The door of our bench shaker incubator needs a clear pane, so that microplates can be watched during a run. Measure from the middle of the pane's gasket, x to the right and y up, seen from the front.

- The door's opening spans about x ±141, y -72 to 73.
- Behind it stand four M4 tapped bosses, 7 mm across, at (±148, 0) and (0, ±88). They are on a steel door.
- The inner face carries a 9 mm wide gasket, centred on x = ±159 and y = ±99.
- It also carries a magnet bar, x 164.5 to 176.5, y -54 to 104. The bar takes 2.9 mm screws at x = 170.5, y = -26, 38 and 80. Its magnets pull with 28 N.
- Room inside the door: x -169 to 179, y -107 to 106.

The air inside is moist and up to 50 °C, in rooms from 15 °C. The inside is wiped with 70% ethanol. We build 600 a year.

The pane has to show the plates, seal the door and carry its magnets. It is one flat piece of 4 mm polycarbonate, 341 x 208 mm, which stands wiping with 70% ethanol. It is milled, as a laser would char its edge. Cast acrylic could be cut by laser, but ethanol can craze it, so it would take detergent only. The price is a slower cut, and a sheet that scratches more easily and needs a soft cloth.

A bare pane would mist over and hide the plates. With 8 W/m2K at each face and 0.2 W/mK in the sheet, its inner face is at about 34 °C between 50 °C inside and a 15 °C room, so it would mist once the air inside passes about 43% humidity. The pane therefore has an anti-fog film that stands 70% ethanol, 284 x 160 mm, stuck on the inner face with its middle at x = 0, y = 0, on which the water spreads clear: this covers the opening and clears the screws. The film is bought, and the model below shows the sheet without it.

The outline runs 0.5 mm past the gasket at the left, top and bottom, and 0.5 mm past the magnet bar at the right. Both therefore rest on the sheet.

The four main holes are 5 mm for M4 screws, because polycarbonate grows more than the steel door. Over 296 mm and 30 K the difference is 296 x 30 x 53e-6 = 0.47 mm, or about 0.24 mm at each side hole, where there is 0.5 mm of play. The bar's three holes are 3.4 mm.

The magnets act 22.5 mm outside the nearest boss. That is 28 x 22.5 = 630 N mm, on average 1.2 MPa across the sheet there.

CAD program (OpenSCAD, mm):

```openscad
// Pane, drawn in its place in the incubator: x to the right, y to the back, z up from the bench.
// The brief's datum, the middle of the gasket, is at x = 0, z = MID; the brief's y is z here.
// Milled from polycarbonate. Its anti-fog film, 284 x 160 round the datum on the inner face, isn't drawn.

$fn = 96;

CLEAR_3 = 3.4;  // clearance hole

T = 1;
FRAME_LOW = 110;
LEDGE = 328;
MID = (FRAME_LOW + LEDGE) / 2;
DOOR_Y = -42;
PANE_GAP = 8;
PANE_T = 4;
PANE_X = [-164, 177];
PANE_Z = 104;
PANE_Y = DOOR_Y + T + PANE_GAP + PANE_T;  // its inner face
STRIKE_X = 170.5;
BAR_HOLES = [193, 257, 299];
BAR_SCREWS = [for (z = BAR_HOLES) [STRIKE_X, z]];
PANE_SCREWS = [for (p = [[-148, 0], [148, 0], [0, -88], [0, 88]]) [p[0], MID + p[1]]];
CORNER_R = 1;

// Round holes at a list of [x, z] points.
module bores(points, d) {
    for (p = points)
        translate(p)
            circle(d = d);
}

module pane_profile() {
    difference() {
        offset(r = CORNER_R)
            offset(delta = -CORNER_R)
                translate([PANE_X[0], MID - PANE_Z])
                    square([PANE_X[1] - PANE_X[0], 2 * PANE_Z]);
        bores(PANE_SCREWS, 5);  // loose, as polycarbonate grows when warm
        bores(BAR_SCREWS, CLEAR_3);
    }
}

module pane() {
    translate([0, PANE_Y, 0])
        rotate([90, 0, 0])
            linear_extrude(height = PANE_T)
                pane_profile();
}

pane();
```
